On the wrapper's film carriage, a folded column carries a removable top plate that holds the upper ends of the film rollers. Your part closes the column's top and gives that plate something to bolt to.

The column is 3 mm steel, a channel 180 mm wide and 80 mm deep outside, with 3 mm inside bend radii, open at the rear. Zero is its front outer face and its left outer face. The top plate lies on the column's upper end and has two M8 screws, 42 mm behind the front face, at 35 and 145 mm from the left. They are 16 mm long and go through 5 mm of plate.

About 100 N of film pull reaches the top plate sideways, some 180 mm behind the screws. The plate comes off whenever a roller is changed. There are 300 carriages a year.

The film's 100 N at 180 mm twists the joint with 18 N m, which the two screws, 110 mm apart, share as about 160 N each. That is little, so the thread's life decides the thickness, since the screws come out at every roller change. I take 8 mm S235, which gives an M8 thread one full diameter, with no loose nuts inside the column.

The plate is laser-cut, 173 x 73 mm, to drop between the column's walls with its top flush, so the bolted plate lies on both. The column is 174 mm wide inside, and a folded channel can come out narrower, so a plate of the full 174 mm would have no play and could jam. At 173 mm it has 0.5 mm at each side, which the weld bridges. Its front corners have a 5 mm radius to clear the column's bends. At the rear it stops 4 mm short of the walls' edges. Welded in, it also ties the open channel's two sides together at the top. It is tapped first, then powder coated with the column, with both threads plugged to keep the powder out.

The part in build123d (millimetres):

```python
"""Column cap. Its top is at z = 0; the column's front outer face is at x = 550, and its left outer face at y = -25."""

import math
from build123d import *

def sin(angle):
    return math.sin(math.radians(angle))


def tan(angle):
    return math.tan(math.radians(angle))


HANGER_X = (508, 550)
COLUMN_T = 3
COLUMN_REAR = 630
CARRIAGE_Y = (-25, 155)
BASE_T = 8
CAP_PLAY = 0.5  # at each side, as a folded column can come out narrow; the weld bridges it
TOP_SCREWS = [(592, y) for y in (10, 120)]
CUT = Mode.SUBTRACT
ACROSS = {"x": Plane.YZ, "y": Plane.XZ, "z": Plane.XY}  # the sketch plane square to each axis
X, Y, Z = Vector(1, 0, 0), Vector(0, 1, 0), Vector(0, 0, 1)
ALONG = {"x": X, "y": Y, "z": Z}


def outline(*corners):
    """A face through corners (u, v) or (u, v, radius)."""
    ends = []
    for before, corner, after in zip(corners[-1:] + corners, corners, corners[1:] + corners[:1]):
        at = Vector(corner[:2])
        a, b = ((Vector(p[:2]) - at).normalized() for p in (before, after))
        if len(corner) > 2 and corner[2]:
            half, radius = a.get_angle(b) / 2, corner[2]
            ends.append((at + a * (radius / tan(half)), at + (a + b).normalized() * (radius / sin(half) - radius), at + b * (radius / tan(half))))
        else:
            ends.append((at,))
    arcs = [Edge.make_three_point_arc(*e) for e in ends if len(e) == 3]
    lines = [Edge.make_line(a[-1], b[0]) for a, b in zip(ends, ends[1:] + ends[:1]) if (a[-1] - b[0]).length > 1e-6]
    face = Face(Wire(arcs + lines))
    return face if face.normal_at().Z > 0 else -face


def prism(axis, face, span, mode=Mode.ADD):
    """Extrudes a face along an axis, over a span. Its (u, v) are the other two coordinates in the order x, y, z."""
    extrude((ACROSS[axis].location * face).translate(ALONG[axis] * span[0]), span[1] - span[0], dir=ALONG[axis], mode=mode)


def rounds(axis, centres, d, span, mode=Mode.ADD):
    """Cylinders along an axis."""
    middle = ALONG[axis] * (sum(span) / 2)
    with Locations(*[Plane(ACROSS[axis].from_local_coords(c) + middle, z_dir=ALONG[axis]) for c in centres]):
        Cylinder(d / 2, abs(span[1] - span[0]), mode=mode)


def holes(axis, centres, d, span=(-3000, 3000)):
    rounds(axis, centres, d, span, CUT)


(left, right), front, side = CARRIAGE_Y, HANGER_X[1] + COLUMN_T, COLUMN_T + CAP_PLAY
with BuildPart() as part:
    prism("z", outline((front, left + side, 5), (COLUMN_REAR - 4, left + side), (COLUMN_REAR - 4, right - side), (front, right - side, 5)), (-BASE_T, 0))
    holes("z", TOP_SCREWS, 8)

result = part.part
```
